- A wheel's 12 mm axle crosses a box tube through two slots and is clamped there. This part sits inside the tube, round the axle, and keeps the clamping from bending the walls in.
- Tube: 17 mm clear between the two slotted walls, 57 mm the other way; walls 1.5 mm thick. Slots: 12.2 mm wide, 28.2 mm long.
- Outside, a collar of 21.6 mm bears on one wall and an M12 nut, 18 mm across flats, on the other.
- The part moves with the axle, 8 mm each way, when the belt is tensioned.
- An M5 screw along the slots, midway between the walls, passes through the part into the axle's cross thread.
- Wheel load: up to 500 N, 46 mm from the tube's middle.
- Wet and dusty; 100 a year.

The wheel's load tips the axle with 500 × 46 mm = 23 N m, and only a hard clamp between collar and nut can hold that. Two bare 1.5 mm walls would bow first, so they need a solid distance piece.

A round one is enough: turned from 6061 bar and drilled once across. It is 16.7 mm long, so it slides freely in the 17 mm gap, and the nut draws the walls onto it by 0.3 mm.

The outside is 21 mm, close to the collar's size. Beyond the 12.2 mm slot that leaves a land of about 4 mm on each side, directly under collar and nut. The bore has 0.2 mm of play on the axle. The cross hole is 5.5 mm, so the M5 screw threads only into the axle and pulls it without binding here.

The model, in FreeCAD:

```python
"""Axle block."""

import FreeCAD as App
import Part
from FreeCAD import Vector

TUBE_WALL = 1.5
CLEAR = {3: 3.4, 4: 4.5, 5: 5.5, 6: 6.6, 8: 8.2}  # clearance holes
SHAFT_D = 12
TUBE = 20


def sleeve(bore, d, length, chamfer=0.3):
    tube = Part.makeCylinder(d / 2, length).cut(Part.makeCylinder(bore / 2, length))
    rims = [e for e in tube.Edges if isinstance(e.Curve, Part.Circle)]
    return tube.makeChamfer(chamfer, rims)


AXLE_BLOCK_L = TUBE - 2 * TUBE_WALL - 0.3

block = sleeve(SHAFT_D + 0.2, 21, AXLE_BLOCK_L)
block = block.cut(Part.makeCylinder(CLEAR[5] / 2, 2 * TUBE, Vector(-TUBE, 0, AXLE_BLOCK_L / 2), Vector(1, 0, 0)))

result = block
Part.show(result)
```
